This bar is the leading edge of the guard on a 1 m wide flail head: it joins two side cheeks, carries a rubber curtain and takes the first knock from brush. The cheeks' inner faces are 1,028 mm apart, and each has a top flange and a front flange turned inward, flat from 4 mm inside the cheek; the bar lies under the top flanges and in front of the front ones, with an M12 lashing eye at 490 mm either side of centre, 44 mm behind the front flanges' face, and M6 screws at the same 490 mm, 30 mm below the top flanges. The curtain hangs on seven M6 screws at 150 mm pitch on that same line, and a top plate begins 55 mm behind the front flanges' face; allow 1 kN rearward or 500 N downward at mid-span, outdoors, for 300 machines a year.

The bar has to be stiff both ways and offer a flat top and a flat front, which makes it an angle. I fold it from 3 mm S235: 73 mm deep on top and 46 mm high in front. One bend on the brake needs no tool of its own.

Over 980 mm between the end screws, 1 kN rearward gives 245 N m. An unequal angle also bends sideways under such a load, so I reckon with its principal axes: in the section through the middle curtain hole that makes about 83 MPa, at the top leg's rear edge. Downward, 500 N gives about 102 MPa there, at the front leg's lower edge. S235 yields at 235 MPa, so both hold.

The top leg runs 15 mm past the front edge of the guard's plate, so the plate can be lapped and welded underneath. At 1,016 mm long, the bar stays 2 mm clear of the bends in the cheeks' flanges.

The lashing eyes pass through 13.5 mm holes and clamp flange and bar together. All M6 holes are 6.6 mm and lie on one line. It is powder coated after welding.

The part in build123d (millimetres):

```python
"""Front bar. y runs rearward from 2 mm behind the front flanges' face, and z upward from 4 mm above the top flanges' underside."""

from math import radians, sin, tan
from build123d import *

Z = Vector(0, 0, 1)
SIDE, FRONT = Plane.YZ, Plane.XZ  # sketches in (y, z) and in (x, z)
CLEAR = {3: 3.4, 4: 4.5, 5: 5.5, 6: 6.6, 8: 9, 10: 11, 12: 13.5}  # clearance holes, ISO 273
PLATE_T = 4
GUARD_HALF = 508
GUARD_T = 3
FRONT_BAR = (-5, 68)
GUARD_BOLT_X = 490
EYE_BOLT_Y = 42
CURTAIN_Z = -34
CURTAIN_SCREWS = [k * 150 for k in range(-3, 4)]


def wire(points):
    """A closed outline; a third number rounds that corner."""
    spots, ends = [Vector(p[0], p[1]) for p in points], []
    for k, p in enumerate(points):
        here, r = spots[k], p[2] if len(p) > 2 else 0
        a, b = (spots[k - 1] - here).normalized(), (spots[(k + 1) % len(spots)] - here).normalized()
        half = radians(a.get_angle(b)) / 2
        ends.append((here + a * r / tan(half), here + (a + b).normalized() * (r / sin(half) - r),
                     here + b * r / tan(half)) if r else (here,))
    edges = []
    for this, after in zip(ends, ends[1:] + ends[:1]):
        if len(this) == 3:
            edges.append(Edge.make_three_point_arc(*this))
        if (this[-1] - after[0]).length > 1e-5:
            edges.append(Edge.make_line(this[-1], after[0]))
    return Wire(edges)


def circle(d, spot=(0, 0)):
    return Wire.make_circle(d / 2, Plane((*spot, 0)))


def holes(d, spots):
    return [circle(d, spot) for spot in spots]


def sketch(outline, cuts=(), on=Plane.XY):
    """A face on that plane, with its openings, that looks along the plane's normal."""
    face = Face(outline if isinstance(outline, Wire) else wire(outline), list(cuts))
    return on.location * (face if face.normal_at().Z > 0 else -face)


def pad(outline, start, end, on=Plane.XY, cuts=(), mode=Mode.ADD):
    """Extrudes an outline between two heights above a plane."""
    extrude(sketch(outline, cuts, on.offset(start)), amount=end - start, dir=on.z_dir, mode=mode)


def pocket(outlines, start, end, on=Plane.XY):
    extrude([sketch(one, on=on.offset(start)) for one in outlines], amount=end - start, dir=on.z_dir, mode=Mode.SUBTRACT)


def beside(points, gap):
    """The open line that runs that far to the left of another."""
    ways = [(Vector(*b[:2]) - Vector(*a[:2])).normalized() for a, b in zip(points, points[1:])]
    lefts = [Z.cross(way) for way in (ways[0], *ways, ways[-1])]
    return [tuple(Vector(*p[:2]) + (a + b) * gap / (1 + a.dot(b)))[:2] for p, a, b in zip(points, lefts, lefts[1:])]


def bent(points, t):
    """The section of a sheet that lies to the left of a line, with an inside radius of one thickness."""
    left = [(b[0] - a[0]) * (c[1] - b[1]) > (b[1] - a[1]) * (c[0] - b[0]) for a, b, c in zip(points, points[1:], points[2:])]
    near, far = ([0, *(t * (1 + (turn == outside)) for turn in left), 0] for outside in (True, False))
    return wire([(*p, r) for p, r in zip(points, near)] + [(*p, r) for p, r in zip(beside(points, t), far)][::-1])


front, rear = FRONT_BAR
with BuildPart() as part:
    pad(bent([(rear, -PLATE_T), (front, -PLATE_T), (front, CURTAIN_Z - 16)], GUARD_T), -GUARD_HALF, GUARD_HALF, SIDE)
    pocket(holes(CLEAR[12], [(s * GUARD_BOLT_X, EYE_BOLT_Y) for s in (-1, 1)]), -PLATE_T - GUARD_T, 0)
    pocket(holes(CLEAR[6], [(x, CURTAIN_Z) for x in (-GUARD_BOLT_X, *CURTAIN_SCREWS, GUARD_BOLT_X)]), -front - GUARD_T, -front, FRONT)

result = part.part
```
